Behind the flat front of an electrical panel, an upright on the hinge side stops the flush door and anchors two clamps, which earth the front. We need 3,000 a year.

Datum: centre of the door opening, on the trim's back face; x toward the hinges, y back, z up, in mm.

- Trim: opening edge at x = 127, z = ±445. Shut door: back at y = 0, edge at x = 125.5.
- Inner shield: its lip ends at x = 101, y = 24 to 25.2. No finger may pass between lip and upright.
- Cross-pieces of the door frame end at x = 101.5.
- Clamp screws: M5 at x = 121.5, z = ±408, heads 9.5 × 3, barred by the shut door.
- Clamps: front face at y = 14, 4 thick. An 8 wide tail passes inward through the upright, drops 30° to release, and presses forward on it with about 260 N.
- Hinge leaves: 41 high at z = ±346, welded to the door from x = 106 outward, and swinging out with it.
- Hinge guards: angles of 1.2 mm steel, 50 high at z = ±346, welded to the upright at x = 103.2. Behind the leaves, at y = 3.5 to 4.7, they reach out to x = 118.7 and keep fingers out when the door is open.

An angle of 1.2 mm steel does all these jobs. Its front leg runs from x = 102 to 142 mm: 15 mm lies behind the trim for spot welds, and the door overlaps the rest by 23.5 mm. The other leg goes back to y = 36 mm. It passes the shield's lip by 10.8 mm at a distance of 1 mm, too narrow for a finger. Above z = 405 mm the lip is cut away and 16 mm stays open to the shield's side, so there a finger can still pass. The shield's designer is therefore asked to run the lip on by 30.5 mm before the front is made, to z = 435.5 mm, as at its lower end. That leaves 1 mm beside the upright there too, and the clamps' tails, which reach back to y = 21 mm at most, clear the lip by 3 mm. The upright suits the longer lip as it is: it runs past it at full depth, to z = 460 mm.

Each clamp screw sits in a dimple 3.3 mm deep, so its 3 mm head lies below the door. The slots for the tails are 7 × 19.9 mm. Their front edges, at y = 14 mm, take the clamps' pressure, 260/(8 × 1.2) = 27 MPa, and their ends stop the 30° swing.

At each hinge the front leg is cut away over 43 mm, from x = 105.5 mm outward. This clears the leaf by 1 mm above and below and its weld by 0.5 mm. With the door open, the guard leaves 127 − 118.7 = 8.3 mm between itself and the trim's edge, too narrow for a finger.

Slots and dimples are made on a turret, followed by one bend on the brake. The hinge notches are punched after it: their edge is only 1.1 mm from the bend's end, and the 3.5 mm lip left there would sink into the brake's die and bulge. The dimples stay free of paint, so that the clamps earth the front.

The part in OpenSCAD (millimetres):

```openscad
// Hinge rabbet.

$fn = 96;

SIDES = [-1, 1];
OPENING_W = 254;
OPENING_H = 890;
RABBET_T = 1.2;
RABBET_LAP = 15;
RABBET_X = 102;
RABBET_DEPTH = 36;
CORNER_GAP = 0.5;  // between sheet edges that meet
DOOR_LEAF_H = 41;
DOOR_LEAF_X = 108;
HINGE_Z = 346;
LEAF_WELD = 2;  // the fillet's leg
HINGE_NOTCH_X = DOOR_LEAF_X - LEAF_WELD - CORNER_GAP;
HINGE_NOTCH_H = DOOR_LEAF_H + 2;
CLAMP_X = 121.5;
CLAMP_Y = 14;
CLAMP_Z = 408;
DIMPLE_D = 10.5;
DIMPLE_H = 3.3;
DIMPLE_HOLE = 5.3;
CLAMP_TAIL_W = 8;
CLAMP_SWING = 30;
CLAMP_SLOT_W = 7;
CLAMP_SLOT_L = round(10 * ((CLAMP_X - RABBET_X) * tan(CLAMP_SWING)
    + CLAMP_TAIL_W / 2 * (1 + 1 / cos(CLAMP_SWING)))) / 10;
RABBET_END = OPENING_W / 2 + RABBET_LAP;
eps = 0.01;

// The area inside a bend of radius r, from the corner [x, y] out to [x_end, y_end].
module bend_area(x, y, x_end, y_end, r) {
    hull() {
        translate([x + r, y + r]) circle(r);
        polygon([[x_end, y], [x_end, y_end], [x, y_end]]);
    }
}

// The section of the bent sheet.
module strip() {
    difference() {
        bend_area(RABBET_X, 0, RABBET_END, RABBET_DEPTH, 2 * RABBET_T);
        bend_area(RABBET_X + RABBET_T, RABBET_T, RABBET_END + eps, RABBET_DEPTH + eps, RABBET_T);
    }
}

// The dimples' cones, on the plane y = lift; their 45 degree flanks run on eps below it.
module dimples(lift) {
    for (end = SIDES)
        translate([CLAMP_X, lift - eps, end * CLAMP_Z])
            rotate([-90, 0, 0])
                cylinder(h = DIMPLE_H + eps, r1 = DIMPLE_D / 2 + DIMPLE_H + eps, r2 = DIMPLE_D / 2);
}

// An upright of the door frame: dimples for the clamp screws, and slots that bear and stop the clamps' tails.
module side_rabbet() {
    difference() {
        union() {
            linear_extrude(OPENING_H + 2 * RABBET_LAP, center = true) strip();
            dimples(RABBET_T);
        }
        dimples(0);
        for (end = SIDES) {
            translate([CLAMP_X, -eps, end * CLAMP_Z])
                rotate([-90, 0, 0])
                    cylinder(h = DIMPLE_H + RABBET_T + 2 * eps, d = DIMPLE_HOLE);
            translate([RABBET_X - eps, CLAMP_Y,
                       end * CLAMP_Z - (CLAMP_SLOT_L - CLAMP_TAIL_W) / 2 - CLAMP_SLOT_L / 2])
                cube([RABBET_T + 2 * eps, CLAMP_SLOT_W, CLAMP_SLOT_L]);
        }
    }
}

difference() {
    side_rabbet();
    for (end = SIDES)
        translate([HINGE_NOTCH_X, -eps, end * HINGE_Z - HINGE_NOTCH_H / 2])
            cube([RABBET_END - HINGE_NOTCH_X + eps, RABBET_T + 2 * eps, HINGE_NOTCH_H]);
}
```
